Inside an encoder, dust must be kept off a spinning 39 mm glass disc, and a light emitter must be held over its track, 17.5 mm from the axis. Heights count from the housing face on which this piece stands: a 67 mm round deck rises 2 mm inside it, the disc's far side is at 6 mm, and a 68 mm round circuit board, 1.6 mm thick, lies at 14 mm on three pillars that reach 32 mm from the axis. The emitter hangs from that board, with a 4.7 mm can, a 1 mm thick flange and its lens tip at 7.2 mm, while on the same side a second board's 17 mm wide tab leaves between 2 and 3.6 mm; screw washers outside limit the diameter to 72 mm. The air reaches 75 °C, and 3,000 pieces are needed a year.

Dust ring and emitter support are one moulding in glass-filled PBT, which stays stiff at 75 °C. As separate pieces they would need aligning with each other.

The ring has a 67.4 mm bore, 0.2 mm clear of the deck all round, and a 2 mm wall, so it is 71.4 mm across. At the top it widens inside into a rim round the board, with 0.4 mm of play. The ledge below the board stops 0.4 mm short of it, so the pillars alone set the board's height. As nothing presses the ring down, its foot is glued to the housing face.

An arm 10 mm wide and 2 mm thick reaches in to the track and ends in a tube 5 mm long. The tube's bore is 4.9 mm, which steadies the can with 0.1 mm a side, and its end stays 1.8 mm from the disc. The arm's top leaves 0.2 mm under the emitter's flange. A notch 3.8 mm high lets the tab out, with 0.2 mm above it and 0.2 to 0.4 mm at each side. The 2 mm below the tab are closed by the deck, which stands right behind them.

The model, in build123d:

```python
"""Emitter holder. A dust ring between housing and main board, with an arm that holds the emitter over the track. Z points from the housing face, at 0, to the circuit board."""

import math
from build123d import *

DRAFT = 1.5
CORE_DRAFT = 3
DECK_D = 67
DECK_H = 2
TRACK_R = 17.5
PILLAR_H = 12
BOARD_T = 1.6
BOARD_D = 68
DETECTOR_TAB = 17
HOLDER_WALL, HOLDER_PLAY, HOLDER_ARM_W, HOLDER_TUBE_L = 2, 0.2, 10, 5
LED_D = 4.7
LED_FLANGE_T = 1
STANDING = (Align.CENTER, Align.CENTER, Align.MIN)


def lean(depth, angle=DRAFT):
    """How far a drafted wall moves over its depth."""
    return abs(depth) * math.tan(math.radians(angle))


def half_section(*points):
    """A profile to revolve about Z. A third number rounds that corner."""
    with BuildSketch() as section:
        Polygon(*[p[:2] for p in points], align=None)
        for r, z, radius in (p for p in points if len(p) == 3):
            fillet(section.vertices().sort_by_distance((r, z))[0], radius)
    return Plane.XZ * section.sketch


def drafted(sketch, start, end, angle=DRAFT, nose=0):
    """A sketch extruded from z = start to z = end, narrowing on the way; nose rounds its end."""
    prisms = []
    for face in sketch.faces():
        with BuildPart() as prism:
            extrude(face, amount=abs(end - start), dir=(0, 0, 1))
            draft([side for side in prism.faces() if abs(side.normal_at().Z) < 0.5], Plane.XY, angle)
            if nose:
                fillet(prism.edges().group_by(Axis.Z)[-1], nose)
            if end < start:
                mirror(about=Plane.XY, mode=Mode.REPLACE)
        prisms.append(Pos(0, 0, start) * prism.solid())
    return Part(prisms)


HOLDER_BORE_R = DECK_D / 2 + HOLDER_PLAY
ARM_TOP = DECK_H + PILLAR_H - LED_FLANGE_T - HOLDER_PLAY
ARM_UNDER = ARM_TOP - HOLDER_WALL


def emitter_hole():
    mouth = (LED_D + HOLDER_PLAY) / 2
    with BuildPart() as hole:
        with Locations((0, -TRACK_R, ARM_TOP - HOLDER_TUBE_L)):
            Cone(mouth, mouth + lean(HOLDER_TUBE_L, 1), HOLDER_TUBE_L, align=STANDING)
    return hole.part


def detector_notch():
    """The second board's tab leaves the dust ring here; the deck stands behind the gap below it."""
    height = DECK_H + BOARD_T + HOLDER_PLAY
    with BuildSketch() as notch:
        with Locations((0, -HOLDER_BORE_R)):
            Rectangle(DETECTOR_TAB + 2 * (HOLDER_PLAY + lean(height, 2 * CORE_DRAFT)), 4 * HOLDER_WALL)
    return drafted(notch.sketch, 0, height, 2 * CORE_DRAFT)


bore, outside, rim = HOLDER_BORE_R, HOLDER_BORE_R + HOLDER_WALL, BOARD_D / 2 + 2 * HOLDER_PLAY
ledge, top = DECK_H + PILLAR_H - 2 * HOLDER_PLAY, DECK_H + PILLAR_H + BOARD_T - HOLDER_PLAY
waist, tube_r = bore - lean(ARM_UNDER, 1), LED_D / 2 + 1.7
with BuildPart() as holder:
    with BuildSketch(Plane.XY.offset(ARM_UNDER)):
        SlotCenterPoint((0, -bore), (0, -TRACK_R), HOLDER_ARM_W)
        Circle(bore + HOLDER_WALL / 4, mode=Mode.INTERSECT)
    extrude(amount=HOLDER_WALL, taper=DRAFT)
    revolve(half_section((bore, 0), (outside, 0), (outside - lean(top, 1), top), (rim + lean(top - ledge, 1), top), (rim, ledge),
                         (waist + lean(ledge - ARM_UNDER, 1), ledge), (waist, ARM_UNDER)), Axis.Z)
    with Locations((0, -TRACK_R, ARM_TOP - HOLDER_TUBE_L)):
        Cone(tube_r, tube_r + lean(HOLDER_TUBE_L, 1), HOLDER_TUBE_L, align=STANDING)
    add([emitter_hole(), detector_notch()], mode=Mode.SUBTRACT)

result = holder.part
```
